Design the toothed wheel that drives a rubber track. The track has a pitch of 72 mm and is 16 mm thick, with its cords at mid-thickness. Its windows are 30 mm long and 18 mm wide, and two rows of guide horns stand 22 mm inward, 24 mm apart at their feet. The wheel sits on a steel hub with a 55 mm seat, against a 62 mm shoulder that lies 7.5 mm inboard of the track's middle plane. The motor gives up to 370 Nm, and must turn at about 140 rpm when the track runs at 6 km/h. Mud and small stones get between wheel and track. The yearly need is 400.

6 km/h at 140 rpm is 0.71 m a turn, or about ten pitches, so the wheel has ten teeth. A rim radius of 106 mm puts the cords at 114 mm.

The wheel is a flat disc, laser-cut from 15 mm S355, teeth included. It is centred on the track and leaves 1.5 mm on each side in the windows and 4.5 mm to the guide horns. The teeth stand 14 mm proud, so they stay within the track's thickness. They taper from 25 mm at the rim to 12 mm at the tip, with 4 mm corners, to enter the 30 mm windows freely. If one tooth took the whole 370 / 0.114 = 3.2 kN, it would see only about 17 MPa in bending at its root.

Five 44 mm holes take out 0.9 kg and leave webs 35 mm wide between them. The 55.3 mm bore slips over the hub's seat for welding.

The part in build123d (millimetres):

```python
"""Sprocket. z = 0 is the face against the hub's shoulder, 7.5 inboard of the track's middle plane."""

from build123d import *

SPROCKET_R = 106
SPROCKET_T = 15
TEETH = 10
SPROCKET_BORE = 55


def rounded(corners, r=0):
    """A closed outline through (x, y) or (x, y, radius)."""
    face = Face(Wire.make_polygon([c[:2] for c in corners]))
    for c in corners:
        if radius := c[2] if len(c) > 2 else r:
            face = face.fillet_2d(radius, [face.vertices().sort_by_distance((c[0], c[1], 0))[0]])
    return face if face.normal_at().Z > 0 else -face


with BuildPart() as wheel:
    with BuildSketch():
        Circle(SPROCKET_R)
        with PolarLocations(SPROCKET_R, TEETH):
            add(rounded([(-6, -15), (14, -6, 4), (14, 6, 4), (-6, 15)]))
        Circle(SPROCKET_BORE / 2 + 0.15, mode=Mode.SUBTRACT)
        with PolarLocations(67, 5):
            Circle(22, mode=Mode.SUBTRACT)
    extrude(amount=SPROCKET_T)

result = wheel.part
```
